Three belt stages in a robot arm each need an adjustable carrier, and I want one part for all three: 4,500 a year.

Origin on the pulley axis, z = 0 on the carrier's seat, x toward the driven pulley.
- On top sits a 40 mm motor, or a bearing housing with the same face: pilot Ø30, four M4 on Ø46 at 45°.
- The seat is two cast pads, 28 × 10 mm, centred at y = ±47. Each has M4 threads at x = ±8. Their rear faces, near x = -14, are free to push against.
- The belt's working pull reaches 336 N toward +x. It must be tensioned toward -x by at least 2 mm and then locked.
- At y = ±43 to ±51, the next stage's screw heads come as near as x = 19.

The pulley hangs below the plate.

Tensioning needs a slide and something to push against. Sheet steel gives both in one piece: a flat plate with slots, and two tabs bent down behind the pads. An M4 screw in each tab presses on its pad's rear face and drives the plate back. Two screws also let the fitter square the pulley to the belt.

I use 3.04 mm DC01, laser-cut, bent in one stroke and zinc-plated. That thickness gives an M4 thread in the tab about four turns. The slots are 9 × 4.5 mm, so an M4 screw allows 2.5 mm each way.

The centre hole is 30.3 mm for the pilot. Round it, 5.4 mm holes take clinch nuts, so the motor is screwed down from above. At M4, nut makers ask for 6.9 mm from the nut's centre to the sheet's edge; any nearer, the edge can bulge and the nut grip less. So the plate measures 46.4 mm from front to rear edge, which gives the nuts 6.94 mm; 45 mm would give only 6.2 mm. The front corners are cut back by 7 mm to clear the next stage's screw heads: at y = ±43 the edge lies at x = 18.9, where a 6 mm cut would leave it at 19.5, in their way.

The model, in build123d:

```python
"""Motor plate. Carries a 40 mm motor or the countershaft; screws in its two tabs push it back to tension the belt."""

from math import cos, radians, sin
from build123d import *

UP = (Align.CENTER, Align.CENTER, Align.MIN)


def circle(d, count, start=0.0, centre=(0, 0)):
    """The places of a bolt circle."""
    return [(centre[0] + d / 2 * cos(a), centre[1] + d / 2 * sin(a)) for a in (radians(start + 360 * k / count) for k in range(count))]


def paired(*places):
    """Each place, and its twin across the x axis."""
    return [(x, side * y) for x, y in places for side in (-1, 1)]


CLEAR = {3: 3.4, 4: 4.5, 5: 5.5, 8: 9}
CLINCH = {3: (4.2, 6.3, 1.5), 4: (5.4, 7.9, 2)}  # self-clinching nuts: hole in the sheet, body, height
PAD_W = 10
PAD_Y = 47
PAD_PITCH = 16
MOTOR_100 = dict(frame=40, length=112, flange=5, bolts=46, screw=4, pilot=30, shaft=8, out=25, cap=22, brake=26, key=(3, 14, 1.8))  # this frame is sold with a 3 mm key in its 8 mm shaft
PLATE_T, PLATE_L, PLATE_HALF, PLATE_BEND, PLATE_SLOT, TAB_L = 3.04, 46.4, 53, 3, 9, 16  # the length keeps the clinch nuts 6.9 from both edges
PLATE_CORNER = (7, 26)  # clears the next stage's screw heads
TENSION_Z = -9
PAD_SCREWS = paired((-PAD_PITCH / 2, PAD_Y), (PAD_PITCH / 2, PAD_Y))


def rounded(corners):
    """A polygon of (x, y, radius) corners."""
    with BuildSketch() as shape:
        Polygon(*[c[:2] for c in corners], align=None)
        for x, y, radius in corners:
            if radius:
                fillet(shape.vertices().sort_by_distance((x, y, 0))[0], radius)
    return shape.sketch


def symmetric(half, grow=0.0):
    """An outline from its corners on one side of the x axis, rear to front."""
    corners = [(x, -y, r) for x, y, r in half] + half[::-1]
    with BuildSketch() as shape:
        add(rounded(corners))
        if grow:
            offset(amount=grow, kind=Kind.INTERSECTION)
    return shape.sketch


def oblong(x0, x1, half, radius, y=0.0):
    return rounded([(x0, y - half, radius), (x1, y - half, radius), (x1, y + half, radius), (x0, y + half, radius)])


def rise(sketch, z0, z1, draft=0.0, mode=Mode.ADD):
    """Extrudes a sketch from one height to another; with draft it narrows on the way."""
    solids = [Solid.extrude(Pos(0, 0, z0) * face, (0, 0, z1 - z0)) for face in sketch.faces()]
    if draft:
        start = Plane((0, 0, z0), z_dir=(0, 0, z1 - z0))
        solids = [s.draft([f for f in s.faces() if f.bounding_box().size.Z > 1e-3], start, draft) for s in solids]
    add(solids, mode=mode)


def holes(places, d, z0, z1, plane=Plane.XY):
    """Holes of one size between two heights over a plane."""
    with Locations(*[plane * Pos(x, y, min(z0, z1)) for x, y in places]):
        Cylinder(d / 2, abs(z1 - z0), align=UP, mode=Mode.SUBTRACT)


def bent(line, radius, thickness, half):
    """Sheet that follows a row of (x, z) points on one of its faces; radius lists each bend's, on that face."""
    normals = [Vector(a[1] - b[1], b[0] - a[0]).normalized() for a, b in zip(line, line[1:])]
    shifts = [normals[0], *(a + b for a, b in zip(normals, normals[1:])), normals[-1]]
    turns = [0, *(a.cross(b).Z for a, b in zip(normals, normals[1:])), 0]
    near = [(x, z, r) for (x, z), r in zip(line, [0, *radius, 0])]
    far = [(x + thickness * s.X, z + thickness * s.Y, r and r - thickness * round(t)) for (x, z, r), s, t in zip(near, shifts, turns)]
    extrude(Plane.XZ * rounded(near + far[::-1]), half, both=True)


PLATE_BOLTS, PLATE_HOLE = circle(MOTOR_100["bolts"], 4, 45), MOTOR_100["pilot"] + 0.3
TAB_X = -PLATE_L / 2 - PLATE_BEND
PLATE_FRONT = [(PLATE_L / 2 - PLATE_CORNER[0], PLATE_HALF, 3), (PLATE_L / 2, PLATE_HALF - PLATE_CORNER[1], 10)]

with BuildPart() as plate:
    bent([(TAB_X, -TAB_L), (TAB_X, 0), (PLATE_L / 2, 0)], [PLATE_BEND], PLATE_T, PLATE_HALF)
    rise(symmetric([(TAB_X - 10, PLATE_HALF, 0), *PLATE_FRONT]), -TAB_L, PLATE_T, mode=Mode.INTERSECT)
    rise(oblong(TAB_X - 10, -PLATE_L / 2, PAD_Y - PAD_W / 2, 0), -TAB_L, PLATE_T, mode=Mode.SUBTRACT)
    holes([(0, 0)], PLATE_HOLE, 0, PLATE_T)
    holes(PLATE_BOLTS, CLINCH[4][0], 0, PLATE_T)
    with BuildSketch():
        with Locations(*PAD_SCREWS):
            SlotOverall(PLATE_SLOT, CLEAR[4])
    extrude(amount=PLATE_T, mode=Mode.SUBTRACT)
    holes([(y, TENSION_Z) for y in (-PAD_Y, PAD_Y)], 4, TAB_X - PLATE_T, TAB_X, Plane.YZ)

result = plate.part
```
